A cord in a child's hand exoskeleton turns round a small ball bearing at the edge of the palm, and this seat carries the bearing on a rubber sheet 0.6 mm thick, whose skin side is curved round the arm to a radius of 22 mm. The bearing is 3 x 10 x 4 mm with an inner ring 4.8 mm across, and must run 0.5 mm clear of the sheet on a 3 mm axle with a 5 x 0.5 mm flange. Seen from outside, with x toward the little finger and y toward the fingers, the 0.6 mm cord touches a radius of 4.8 mm at 103 and -8 degrees, 2.5 mm above the sheet; its next guides lie off that plane, yet it must stay in the groove. At 25 N a strand the bearing pulls with 41 N toward thumb and wrist. Forty are made a year, and foam will cover the skin side.

The seat has to hold an axle upright on a soft, curved sheet, and keep the cord in the plane of its groove. One sintered PA12 piece does both, since the curved foot and the two angled eyes cost nothing extra in powder.

The foot is 24 x 27 mm and 1.2 mm thick, curved to fit under the sheet. It is set 4 mm toward the wrist, where the pull tips the bearing. Over some 510 mm² of bond, 41 N gives 0.08 MPa in shear.

An 8 mm boss fills the sheet's thickness, and a 4.6 mm shoulder lifts the inner ring by 0.5 mm without touching the outer one. The axle's flange is sunk in the foot.

A keeper stands on each run, 5.8 mm from where the cord leaves the groove. Its flared 1.5 mm eye leaves the cord 0.45 mm of play each way, and so brings it in within 5 degrees of level, though the guides lie off the plane.

The part in CadQuery (millimetres):

```python
"""Pulley seat. On the sheet's outer face, about the pulley's axis. Boss and keepers rise through the sheet from a curved foot, which keeps the axle upright.
The frame is the rubber sheet, which wraps the arm; its two flaps overlap on the back, with closure tapes between them."""

import math
import cadquery as cq

PLAY = 0.2
ARCS = (0, 2, 107, 165, 180)
PALM_EDGE = 22  # radius, the same all along the frame
FOREARM = (0, -30, 31.5, -29.5, 22, PALM_EDGE)
KNUCKLES = (175, -32.5, 33.5, -21, 17.5, PALM_EDGE)
SHEET = 0.6
TAPE = 1.0
SPIRAL = SHEET + 2 * TAPE  # in one turn the sheet rises by this much, and so lies over itself and both tapes
WRAP = 210  # degrees round the arm, each way from the palm, that take in both flaps
GUIDE_LENGTH = 5
EYE = 1.5
LOW_EYE, HIGH_EYE = 1.1, 2.9  # the side guide's eye is the high one: it carries the thumb's strand 1.1 clear over both fingers'
GUIDES = {"side": (-3.6, 150, 90, HIGH_EYE), "pulley wrist": (24.5, 119, 180, LOW_EYE)}  # across, z, turn, eye
PULLEY_AT, PULLEY_GAP = (23, 151), 0.5  # between the sheet and the outer ring
BEARING_BORE = 3
BEARING_OUTSIDE = 10
BEARING_WIDTH = 4
GROOVE, GROOVE_DEPTH = 1.6, 0.6  # a V round the outer ring holds the cord
SEAT_FOOT, SEAT_THICKNESS, SEAT_CORNER, SEAT_DROP = (24, 27), 1.2, 9, 4  # the foot lies round the palm's edge, and reaches further toward the wrist
SEAT_BOSS, SEAT_SHOULDER = 8, 4.6  # in the sheet, and under the inner ring
KEEPER, KEEPER_LENGTH, KEEPER_AHEAD, KEEPER_FLARE = 3.6, 2.4, 5.8, 0.4  # a small eye on the seat, so far along each run from the groove
AXLE_FLANGE, AXLE_FLANGE_HEIGHT = 5, 0.5  # sunk in the seat's foot
AXLE_GRIP = PULLEY_GAP + SHEET + SEAT_THICKNESS - AXLE_FLANGE_HEIGHT  # the seat, between flange and inner ring
CORD = 0.6


def facing(turn):
    """Outward, so many degrees round from the middle of the palm."""
    return cq.Vector(math.sin(math.radians(turn)), -math.cos(math.radians(turn)), 0)


def arc_radii(row):
    """The palm's arc gives a section its width; flank and back bring it round to the middle of the back."""
    _, x0, x1, palm, back, edge = row
    chords = [facing(last) - facing(first) for first, last in zip(ARCS, ARCS[1:])]
    middle = edge + ((x1 - x0) / 2 - edge) / chords[0].x
    rest = cq.Vector(0, back - palm, 0) - chords[0] * middle - chords[1] * edge
    area = chords[2].cross(chords[3]).z
    return middle, edge, rest.cross(chords[3]).z / area, chords[2].cross(rest).z / area


def oval_point(row, turn):
    """Where a row's section faces that way."""
    z, x0, x1, palm, _, _ = row
    turn = (turn + 180) % 360 - 180
    passed = [facing(math.copysign(min(abs(turn), end), turn)) for end in ARCS]
    point = cq.Vector((x0 + x1) / 2, palm, z)
    for first, last, radius in zip(passed, passed[1:], arc_radii(row)):
        point = point + (last - first) * radius
    return point


def skin_point(turn, z, height=0.0):
    """So far off the straight line that joins the like points of two rows. Such lines make a surface that unrolls flat."""
    low, high = oval_point(FOREARM, turn), oval_point(KNUCKLES, turn)
    return low + (high - low) * ((z - low.z) / (high.z - low.z)) + facing(turn) * height


def wall_point(turn, z, height=0.0):
    """So far off the frame's inner face, which winds round the arm as a spiral."""
    return skin_point(turn, z, height - SPIRAL * turn / 360) - facing(turn + 90) * (SPIRAL / math.tau)


def girth(z):
    """Distances along the frame from the middle of the palm, degree by degree from -WRAP."""
    points = [wall_point(turn, z) for turn in range(-WRAP, WRAP + 1)]
    run = [0.0]
    for a, b in zip(points, points[1:]):
        run.append(run[-1] + (b - a).Length)
    return [distance - run[WRAP] for distance in run]


def turn_at(across, z):
    run = girth(z)
    k = sum(distance <= across for distance in run) - 1
    return k - WRAP + (across - run[k]) / (run[k + 1] - run[k])


def on_wall(turn, z):
    """The plane that touches the frame's outer face there: x across, y up the arm, z outward."""
    sideways, upward = facing(turn + 90), wall_point(turn, z + 1) - wall_point(turn, z)
    return cq.Plane(wall_point(turn, z, SHEET), sideways, sideways.cross(upward))


def on_frame(across, z, heading=0):
    return cq.Location(on_wall(turn_at(across, z), z)) * cq.Location((0, 0, 0), (0, 0, 1), heading)


def guide_eye(name):
    """In a guide's eye, z along the cord and away from the pulley."""
    across, z, turn, eye = GUIDES[name]
    return on_frame(across, z, turn) * cq.Location((0, 0, eye), (1, 0, 0), -90)


PULLEY_PITCH = BEARING_OUTSIDE / 2 - GROOVE_DEPTH + CORD * math.hypot(GROOVE / 2, GROOVE_DEPTH) / GROOVE  # radius of the cord in its groove
SEAT = on_frame(*PULLEY_AT)
GROOVE_HEIGHT = PULLEY_GAP + BEARING_WIDTH / 2


def run_off(name, sense):
    """The degrees round the pulley at which the cord leaves it for a guide, clockwise (-1) or the other way (1)."""
    x, y, _ = (SEAT.inverse * guide_eye(name) * cq.Location((0, 0, -GUIDE_LENGTH / 2))).toTuple()[0]
    return (math.degrees(math.atan2(y, x) - sense * math.acos(PULLEY_PITCH / math.hypot(x, y))) + 180) % 360 - 180


SIDE_RUN, WRIST_RUN = run_off("side", 1), run_off("pulley wrist", -1)
KEEPERS = [
    cq.Location((0, 0, 0), (0, 0, 1), turn) * cq.Location((PULLEY_PITCH, sense * KEEPER_AHEAD, GROOVE_HEIGHT))
    for turn, sense in ((SIDE_RUN, 1), (WRIST_RUN, -1))
]  # on SEAT, in the middle of each eye, y along the cord

depth = SHEET + PALM_EDGE


def palm_cylinder(radius):
    """Along the arm, about the axis of the palm's edge."""
    return cq.Workplane("XZ", origin=(0, SEAT_FOOT[1], -depth)).circle(radius).extrude(2 * SEAT_FOOT[1])


keeper_body = (
    cq.Workplane("XZ", origin=(0, KEEPER_LENGTH / 2, 0))
    .moveTo(-KEEPER / 2, -depth / 2)
    .lineTo(-KEEPER / 2, 0)
    .threePointArc((0, KEEPER / 2), (KEEPER / 2, 0))
    .lineTo(KEEPER / 2, -depth / 2)
    .close()
    .extrude(KEEPER_LENGTH)
)

mouth, end = EYE / 2 + KEEPER_FLARE, KEEPER_LENGTH / 2
keeper_eye = (
    cq.Workplane("XY")
    .moveTo(mouth, -end)
    .threePointArc((EYE / 2, 0), (mouth, end))
    .lineTo(0, end)
    .lineTo(0, -end)
    .close()
    .revolve(360, (0, 0, 0), (0, 1, 0))
)

seat = (
    cq.Workplane("XY")
    .center(0, -SEAT_DROP)
    .rect(*SEAT_FOOT)
    .extrude(-depth)
    .edges("|Z")
    .fillet(SEAT_CORNER)
    .intersect(palm_cylinder(PALM_EDGE))
    .union(cq.Workplane("XY").circle(SEAT_BOSS / 2).extrude(-depth / 2))
    .union(cq.Workplane("XY").circle(SEAT_SHOULDER / 2).extrude(PULLEY_GAP))
)
for keeper in KEEPERS:
    seat = seat.union(cq.Workplane(obj=keeper_body.val().moved(keeper)))
seat = seat.cut(palm_cylinder(PALM_EDGE - SEAT_THICKNESS))
for keeper in KEEPERS:
    seat = seat.cut(cq.Workplane(obj=keeper_eye.val().moved(keeper)))
seat = seat.cut(
    cq.Workplane("XY", origin=(0, 0, PULLEY_GAP - AXLE_GRIP)).circle(AXLE_FLANGE / 2 + PLAY).extrude(-depth)
).cut(
    cq.Workplane("XY", origin=(0, 0, -depth)).circle((BEARING_BORE + PLAY / 2) / 2).extrude(2 * depth)
)

result = seat
```
